We need the plate that holds a glue station's spindle at an angle. It swings on a pivot, is set by hand and then locked. Two a machine, 600 a year. The spindle unit with its work weighs about 2 kg, at most 80 from the pivot.

Datum: the spindle's axis, on the plate's upper face; y away from the pivot.

- Pivot: along x at y = -52, z = -6, in two ears whose inner faces are 78.4 apart, with bores of 6.05. The left ear comes off for assembly.
- Lock: on the right, outside x = 39, a fixed 4 mm blade has a curved slot for M5, at 45 from the pivot.
- Below: a housing 57 square with a spigot 38.1 across and 12 long. Four M4 screws come up through it on a 47.14 square.
- On top: a sensor with two M3 holes, 19 apart, at x = -34.

The spindle must stay square to the plate.

The spigot is 12 long, so the plate is 12 thick. A bore of 38.15 goes right through and centres the spigot, with a 0.5 lead-in from below. Its 0.05 of play over 12 would let the spindle lean by 0.24°; what keeps it square is the housing's face, which the four M4 screws draw against the plate's underside. I mill it from 6061-T6, 78 wide to sit between the ears with 0.2 a side, and 89 long, from -60 to 29, to cover the housing and the pivot.

Pivot pins of 6 mm are pressed 9 deep into the side edges and stand out 7 into the ears. They leave 3 mm of plate above and below. Two short pins spare a bore through all 78 mm.

The lock is an M5 thread in the right edge, at y = -7. The unit's 1.6 N m asks 35 N there. A screw at 3 kN gives 450 N by friction at 0.15. The four M4 threads go right through. The two M3 threads for the sensor are blind, 6 deep.

The model, in OpenSCAD:

```openscad
// Spindle plate.

$fn = 96;
eps = 0.01;

SIDES = [-1, 1];  // left and right
MOTOR_HOLES = 47.14;
MOTOR_SCREW = 4;
PILOT_BORE = 38.15;
LEAD_IN = 0.5;
PIVOT_L = 16;
TILT_PLATE_HALF = 39;
TILT_PLATE_Y = [-60, 29];
TILT_PLATE_T = 12;
PIVOT_Y = -52;
CORNER_R = 1;
LOCK_R = 45;
QUADRANT_T = 4;
WASHER_T = 1;  // M5, ISO 7089
DOWEL_SEAT = 5.98;
PITCH = [[3, 0.5], [4, 0.7], [5, 0.8], [6, 1], [8, 1.25]];

module outline() {
    offset(r = CORNER_R)
        offset(delta = -CORNER_R)
            translate([-TILT_PLATE_HALF, TILT_PLATE_Y[0]])
                square([2 * TILT_PLATE_HALF, TILT_PLATE_Y[1] - TILT_PLATE_Y[0]]);
}

// The bore for the motor's pilot, with its lead-in at the bottom.
module pilot_bore() {
    translate([0, 0, -TILT_PLATE_T - eps])
        cylinder(d = PILOT_BORE, h = TILT_PLATE_T + 2 * eps);
    translate([0, 0, -TILT_PLATE_T - eps])
        cylinder(r1 = PILOT_BORE / 2 + LEAD_IN + eps, r2 = PILOT_BORE / 2 - eps, h = LEAD_IN + 2 * eps);
}

// A blind tapped hole down from z = 0: 1.5 pitches past the tip, and drilled 2 pitches deeper.
module tap(d, length, grip) {
    pitch = lookup(d, PITCH);
    deep = ceil(2 * (length - grip + 1.5 * pitch)) / 2;
    translate([0, 0, -deep])
        cylinder(d = d, h = deep + eps);
    translate([0, 0, -deep - 2 * pitch])
        cylinder(d = d - pitch, h = deep + 2 * pitch);
}

difference() {
    translate([0, 0, -TILT_PLATE_T])
        linear_extrude(TILT_PLATE_T)
            outline();

    pilot_bore();

    // motor screws, tapped through
    for (i = SIDES, j = SIDES)
        translate([i * MOTOR_HOLES / 2, j * MOTOR_HOLES / 2, -TILT_PLATE_T - eps])
            cylinder(d = MOTOR_SCREW, h = TILT_PLATE_T + 2 * eps);

    // sensor screws
    for (y = [-9.5, 9.5])
        translate([-34, y, 0])
            tap(3, length = 8, grip = 3);

    // lock screw, in the right edge
    translate([TILT_PLATE_HALF, PIVOT_Y + LOCK_R, -TILT_PLATE_T / 2])
        rotate([0, 90, 0])
            tap(5, length = 16, grip = QUADRANT_T + WASHER_T);

    // pivot pins
    for (s = SIDES)
        translate([s * (TILT_PLATE_HALF - 9), PIVOT_Y, -TILT_PLATE_T / 2])
            rotate([0, s * 90, 0])
                cylinder(d = DOWEL_SEAT, h = PIVOT_L);
}
```
